- Walls of a drone's fuselage; antennas inside must see out. Origin: aircraft centre at ground level; x left, y aft, z up.
- Outline 101 mm wide, y -158 to 138, corners 20; a door takes over at y 116, on a 2 mm pin at x 50.8, its knuckle from z 88.2 to 110.3.
- Floor rims at z 71.5, the floors within them at z 73; M3 from below at (±36, -149.5), (±44.5, 100). Four 30 mm arms cross at 45°, tops at z 73.
- Aluminium roof, underside z 127.5; M3 at (±44, -80), (±44, -3).
- Battery 88 × 45 mm, corners 11, slides in from aft at z 79 to 124. A bulkhead, 79 mm wide, top z 126.9, front face y -101, passes on 50 N.
- Right wall: 30 mm intake fan at y -127.5, z 99.5; door catch at y 89, z 100.
- Nose: camera plug 31.5 mm square, 4 deep, z 99.5.
- Motor wires leave each side at y -42.5.
- Showers, -10 to 35 °C. 200 yearly.

Radio must pass, which rules out metal. So many inward features would need a mould full of slides, too much for 200 a year, so I print it in PA12 powder with 2 mm walls.

Bosses 8 mm across take M3 inserts. Two 45° rails guide the battery's upper corners with 0.3 mm of play, and end in ramps where it enters. Two stops ahead of the bulkhead take the 50 N.

The roof rests on the wall. A ledge lies 0.8 mm lower for elastic adhesive, since nylon grows more than aluminium.

The fan's six louvre slots rise 2.9 mm inward, as much as each is high, so rain meets a slat and runs out. The wire windows stay open, and that is the weak spot in a shower.

The hinge holes are drilled to 2.05 mm afterwards, because printed bores are too rough for a 2 mm pin.

CAD program (CadQuery, mm):

```python
"""Shell."""

import math
import cadquery as cq


def four(x, y, middle=0):
    """Four places, mirrored about the centre line and about y = middle."""
    return [(sx * x, middle + sy * y) for sy in (-1, 1) for sx in (-1, 1)]


def both(x, *ys):
    """Places left and right of the centre line."""
    return [(sx * x, y) for y in ys for sx in (-1, 1)]


M2_HOLE = 2.4
INSERT_D = 4
INSERT_HOLE_L = 5.5
ARM_W, ARM_T, ARM_Z = 30, 6, 67
ARM_TOP = ARM_Z + ARM_T
ROOT_BOLTS_AT = (20, 54)
SKIN_T = 1.5  # the rim of the floors
PLATE_T = 3
DECK_TOP = ARM_TOP + PLATE_T
HULL_W, NOSE_Y, TAIL_Y, HULL_R = 101, -158, 138, 20
HULL_Z, HULL_TOP = 70, 128.5
SIDE_X = HULL_W / 2
WALL, FIT = 2, 0.3  # printed walls, and the play round printed pieces
ROOF_T = 1
WALL_Z, ROOF_Z = HULL_Z + SKIN_T, HULL_TOP - ROOF_T
RIM_W, RIM_T = 6, 2  # bonding ledge under the roof
BOND_T = 0.8  # the roof lies on the wall, and the ledge this much lower, for a bead of elastic adhesive
RIM_Z = ROOF_Z - BOND_T
LUG_D, LUG_H = 8, 6.5
NOSE_LUGS, TAIL_LUGS = both(36, -149.5), both(44.5, 100)
RAIL_Y, RAIL_T, RAIL_H = -92, 2.5, 6.5  # two rails under the ledge guide the battery's upper corners
RAMP_ANGLE = 30  # of the rails, at the battery's way in
WINDOW_Y, WINDOW_L, WINDOW_TOP = -42.5, 15, 84.5  # the phase wires leave here
FAN_SIZE = 30
FAN_T = 10
FAN_PITCH = 24
LOUVRE_T, LOUVRE_ANGLE, LOUVRE_SLOT, LOUVRE_PITCH, LOUVRES = 3.5, 40, 2.9, 4.4, 6  # they fall outward and overlap: drops meet a slat and run back out
GRILLE_D = 26
FILTER_T = 1.5
FAN_AT = (LOUVRE_T + FILTER_T + FAN_T - SIDE_X, -127.5, 99.5)  # the middle of its outlet
FAN_HOLES, FAN_SCREW_HOLE = four(FAN_PITCH / 2, FAN_PITCH / 2), 3.9
FAN_SCREW_HEAD = 6.4
FAN_SCREW_SINK = 0.5
FAN_SCREW_AT = FAN_T + FILTER_T + LOUVRE_T - FAN_SCREW_SINK
TRAY_T = 3
TRAY_TOP = DECK_TOP + TRAY_T
BATTERY_W, BATTERY_H, BATTERY_L, BATTERY_R = 88, 45, 230, 11
BATTERY_Y, BATTERY_Z = -97.5, TRAY_TOP
BATTERY_MID = BATTERY_Z + BATTERY_H / 2
BATTERY_TOP = BATTERY_Z + BATTERY_H
BULKHEAD_T = 3.5
BULKHEAD_STOP_X, BULKHEAD_STOP_L, BULKHEAD_STOP_H, BULKHEAD_STOP_LEAD_IN = 31, 8, 2.5, 0.8  # two stops on the shell hold its top as the pack is pushed in
HINGE = (50.8, 116)
KNUCKLE_D = 4.6
KNUCKLE_FROM = 88
KNUCKLE_TO = 110.5
HINGE_BORE = 2.05
LATCH_Z = 100
BARB_Y = 92
BARB_L = 5
BARB_H = 14
CAMERA_Z = 99.5
BEZEL_R = 5
BEZEL_PLUG, BEZEL_PLUG_L, BEZEL_SCREW_AT = 31.5, 4, 12.7
CAMERA_WINDOW = (27.6, 19.6)
DOME_Y = -41.5
PLINTH_SCREWS = four(44, 38.5)


def hull(inset, z, height):
    """The fuselage as a solid block, standing on z."""
    return (
        cq.Workplane("XY", origin=(0, (NOSE_Y + TAIL_Y) / 2, z))
        .rect(HULL_W - 2 * inset, TAIL_Y - NOSE_Y - 2 * inset)
        .extrude(height)
        .edges("|Z")
        .fillet(HULL_R - inset)
    )


def wall_ring(width, y_from, y_to, z, height):
    """The fuselage wall between two stations, standing on z."""
    stations = (
        cq.Workplane("XY", origin=(0, (y_from + y_to) / 2, z))
        .rect(2 * HULL_W, y_to - y_from)
        .extrude(height)
    )
    return hull(0, z, height).cut(hull(width, z, height)).intersect(stations)


def battery(play=0):
    return (
        cq.Workplane("XZ", origin=(0, BATTERY_Y, BATTERY_MID))
        .rect(BATTERY_W + 2 * play, BATTERY_H + 2 * play)
        .extrude(-BATTERY_L)
        .edges("|Y")
        .fillet(BATTERY_R + play)
    )


def to_wall(x, y):
    """The direction in which the nearest wall lies."""
    return math.degrees(math.atan2(min(y - NOSE_Y - HULL_R, 0), x - math.copysign(SIDE_X - HULL_R, x)))


def louvres():
    """The slots of the fan's intake, through the right wall."""
    fall = LOUVRE_T * math.tan(math.radians(LOUVRE_ANGLE))
    slots = cq.Workplane("XZ", origin=(-SIDE_X, FAN_AT[1], FAN_AT[2]))
    for i in range(LOUVRES):
        z = (i - (LOUVRES - 1) / 2) * LOUVRE_PITCH - (LOUVRE_SLOT + fall) / 2
        slots = slots.polyline(
            [(0, z), (LOUVRE_T, z + fall), (LOUVRE_T, z + fall + LOUVRE_SLOT), (0, z + LOUVRE_SLOT)]
        ).close()
    grille = (
        cq.Workplane("YZ", origin=(-SIDE_X, FAN_AT[1], FAN_AT[2]))
        .circle(GRILLE_D / 2)
        .extrude(LOUVRE_T)
    )
    return slots.extrude(GRILLE_D, both=True).intersect(grille)


nose = cq.Plane(origin=(0, NOSE_Y, CAMERA_Z), xDir=(1, 0, 0), normal=(0, 1, 0))
between_arms = 2 * (SIDE_X - ARM_W / math.sqrt(2))
mouth = HINGE[1] - KNUCKLE_D

# Lugs for the floor screws and bosses for the screws through the roof
lugs = ((NOSE_LUGS + TAIL_LUGS, ARM_TOP, 1), ([(x, y + DOME_Y) for x, y in PLINTH_SCREWS], ROOF_Z, -1))
shell = cq.Workplane("XY")
for places, z, way in lugs:
    lug = (
        cq.Workplane("XY")
        .moveTo(0, LUG_D / 2)
        .lineTo(LUG_D, LUG_D / 2)
        .lineTo(LUG_D, -LUG_D / 2)
        .lineTo(0, -LUG_D / 2)
        .threePointArc((-LUG_D / 2, 0), (0, LUG_D / 2))
        .close()
        .extrude(way * LUG_H)
    )
    for x, y in places:
        shell = shell.union(lug.rotate((0, 0, 0), (0, 0, 1), to_wall(x, y)).translate((x, y, z)))
shell = shell.intersect(hull(WALL / 2, HULL_Z, HULL_TOP - HULL_Z))
shell = shell.cut(battery(2 * FIT))

# Wall, and the ledge under the roof
shell = (
    shell.union(wall_ring(WALL, NOSE_Y, HINGE[1], WALL_Z, ROOF_Z - WALL_Z))
    .union(wall_ring(WALL, -between_arms / 2, between_arms / 2, HULL_Z, SKIN_T))
    .union(wall_ring(RIM_W, NOSE_Y, mouth, RIM_Z - RIM_T, RIM_T))
)

# Two stops ahead of the bulkhead's top, each with a lead-in below
stop_y, stop_z = BATTERY_Y - BULKHEAD_T - FIT, RIM_Z - BULKHEAD_STOP_H
for side in (-1, 1):
    stop = (
        cq.Workplane("YZ", origin=(side * BULKHEAD_STOP_X, 0, 0))
        .polyline([
            (stop_y - BULKHEAD_STOP_L, RIM_Z),
            (stop_y - BULKHEAD_STOP_L, stop_z),
            (stop_y - BULKHEAD_STOP_LEAD_IN, stop_z),
            (stop_y, stop_z + BULKHEAD_STOP_LEAD_IN),
            (stop_y, RIM_Z),
        ])
        .close()
        .extrude(side * (SIDE_X - WALL / 2 - BULKHEAD_STOP_X))
    )
    shell = shell.union(stop)

# Rails that guide the battery, each with a ramp at the mouth
face, back = BATTERY_R + FIT, BATTERY_R + FIT + RAIL_H
for side in (-1, 1):
    corner = cq.Plane(
        origin=(side * (BATTERY_W / 2 - BATTERY_R), 0, BATTERY_TOP - BATTERY_R),
        xDir=(side, 0, 1),
        normal=(-1, 0, side),
    )
    rail = (
        cq.Workplane(corner)
        .polyline([
            (face, RAIL_Y),
            (back, RAIL_Y),
            (back, mouth),
            (face, mouth - RAIL_H / math.tan(math.radians(RAMP_ANGLE))),
        ])
        .close()
        .extrude(RAIL_T / 2, both=True)
    )
    shell = shell.union(rail)

for places, z, way in lugs:
    shell = shell.cut(
        cq.Workplane("XY", origin=(0, 0, z))
        .pushPoints(places)
        .circle(INSERT_D / 2)
        .extrude(way * INSERT_HOLE_L)
    )

# Notches for the arms, and the two wire windows
for angle in (45, 135):
    shell = shell.cut(
        cq.Workplane("XY")
        .box(4 * ROOT_BOLTS_AT[1], ARM_W + 2 * FIT, ARM_T)
        .rotate((0, 0, 0), (0, 0, 1), angle)
        .translate((0, 0, ARM_TOP + FIT / 2 - ARM_T / 2))
    )
shell = shell.cut(
    cq.Workplane("XY", origin=(0, WINDOW_Y, HULL_Z))
    .rect(2 * HULL_W, WINDOW_L)
    .extrude(WINDOW_TOP - HULL_Z)
)

# Socket for the camera bezel
shell = shell.union(
    cq.Workplane(nose)
    .rect(BEZEL_PLUG + 2 * WALL, BEZEL_PLUG + 2 * WALL)
    .extrude(BEZEL_PLUG_L + WALL)
    .edges("|Y")
    .fillet(BEZEL_R)
)
shell = shell.cut(
    cq.Workplane(nose)
    .rect(BEZEL_PLUG + 2 * FIT, BEZEL_PLUG + 2 * FIT)
    .extrude(BEZEL_PLUG_L)
    .edges("|Y")
    .fillet(BEZEL_R - 1.5)
)
shell = shell.cut(
    cq.Workplane(nose)
    .rect(*CAMERA_WINDOW)
    .pushPoints([(0, -BEZEL_SCREW_AT), (0, BEZEL_SCREW_AT)])
    .circle(M2_HOLE / 2)
    .extrude(BEZEL_PLUG_L + WALL)
)

# Seat for filter and fan, with the louvres and the screw holes
seat = hull(WALL / 2, FAN_AT[2] - (FAN_SIZE + WALL) / 2, FAN_SIZE + WALL).intersect(
    cq.Workplane("XY", origin=(-SIDE_X, FAN_AT[1], FAN_AT[2]))
    .box(2 * LOUVRE_T, FAN_SIZE + WALL, FAN_SIZE + WALL)
)
shell = shell.union(seat).cut(louvres())
fan_screws = cq.Workplane(
    cq.Plane(origin=(FAN_AT[0] - FAN_SCREW_AT, FAN_AT[1], FAN_AT[2]), xDir=(0, 1, 0), normal=(-1, 0, 0))
)
shell = shell.cut(fan_screws.pushPoints(FAN_HOLES).circle(FAN_SCREW_HEAD / 2).extrude(LOUVRE_T))
shell = (
    shell.copyWorkplane(fan_screws)
    .pushPoints(FAN_HOLES)
    .cskHole(FAN_SCREW_HOLE, FAN_SCREW_HEAD, 90, depth=LOUVRE_T)
)

# Window for the barb of the door's latch
shell = shell.cut(
    cq.Workplane("XY", origin=(-SIDE_X, BARB_Y - BARB_L - 1, LATCH_Z))
    .box(WALL, BARB_L + 1 + FIT, BARB_H + 2, centered=(False, False, True))
)

# Outer knuckles of the door hinge
shell = shell.union(
    cq.Workplane("XY", origin=(*HINGE, WALL_Z)).circle(KNUCKLE_D / 2).extrude(ROOF_Z - WALL_Z)
)
shell = shell.cut(
    cq.Workplane("XY", origin=(*HINGE, KNUCKLE_FROM))
    .circle(KNUCKLE_D / 2 + FIT)
    .extrude(KNUCKLE_TO - KNUCKLE_FROM)
)
shell = shell.cut(cq.Workplane("XY", origin=(*HINGE, 0)).circle(HINGE_BORE / 2).extrude(HULL_TOP))

result = shell
```
